A hand-guided lifting machine stands free on a level floor, and this part is its foot and its ballast. Machine and load above it weigh 975 kg and pull it over with 12.5 kN m in any direction; it must not tip. From its centre, it takes a 290 mm round pillar foot with sixteen M12 screws on a 262 mm circle and two 8 mm dowels on the same circle, midway between screws. Four fork-truck loops stand on top, centred on a 750 x 900 mm rectangle, each held by four M10 screws on 200 x 80 mm. It must be levelled on the floor, fit in 1,650 mm square and weigh under 1,300 kg. Forty are needed a year.

Weight and width do the work here, not strength, so I take plain S235 plate, flame cut, and drill it in a jig. At 1,480 mm square and 60 thick it weighs 1.48² × 0.06 × 7,850 = 1,030 kg. M20 levelling screws near the corners stand 712 mm from the centre lines. The righting moment is (1,030 + 975) × 9.81 × 0.712 = 14.0 kN m against 12.5. With 50 mm plate it would be 12.8, which leaves too little for a careless push.

The levelling threads go right through. All others are blind, so the underside stays closed: M12 with 20 mm of thread, M10 with 19, and dowel holes 13 deep. The worst foot screw sees about 4 × 12,500 / (16 × 0.262) = 12 kN, which an M12 of class 10.9 holds easily. The plate's corners are rounded to 6 mm.

The part in build123d (millimetres):

```python
"""Base plate."""

from math import cos, radians, sin
from build123d import *

G18, G12 = 9.73, 20.96
PITCH = {4: 0.7, 5: 0.8, 6: 1, 8: 1.25, 10: 1.5, 12: 1.75, 16: 2, 20: 2.5, 22: 1.5, 30: 2, 42: 2, 60: 2, 90: 2, G18: 0.907, G12: 1.814}
BASE_W = 1480
BASE_T = 60
LEVEL_SPAN = 1424
LOOP_GRID = (750, 900)
LOOP_SCREWS = (200, 80)
FOOT_BOLTS = (131, 16)
FOOT_DOWEL = 8
FOOT_DOWELS = (FOOT_BOLTS[0], 2, 180 / FOOT_BOLTS[1])


def tapped(d, depth=None):
    """Tapped holes at the active locations; a blind one is drilled three pitches deeper."""
    Hole(d / 2, depth)
    if depth:
        Hole(round(d - PITCH[d], 1) / 2, depth + 3 * PITCH[d])


def grid(span_x, span_y):
    return [(x * span_x / 2, y * span_y / 2) for x in (-1, 1) for y in (-1, 1)]


def polar(radius, angle):
    return radius * cos(radians(angle)), radius * sin(radians(angle))


def ring(radius, count, start=0):
    return [polar(radius, start + 360 * i / count) for i in range(count)]


with BuildPart() as plate:
    with BuildSketch():
        RectangleRounded(BASE_W, BASE_W, 6)
    extrude(amount=BASE_T)
    with Locations((0, 0, BASE_T)):
        with Locations(*grid(LEVEL_SPAN, LEVEL_SPAN)):
            tapped(20)
        with Locations(*grid(*LOOP_GRID)), Locations(*grid(*LOOP_SCREWS)):
            tapped(10, 19)
        with Locations(*ring(*FOOT_BOLTS)):
            tapped(12, 20)
        with Locations(*ring(*FOOT_DOWELS)):
            Hole(FOOT_DOWEL / 2, 13)

result = plate.part
```
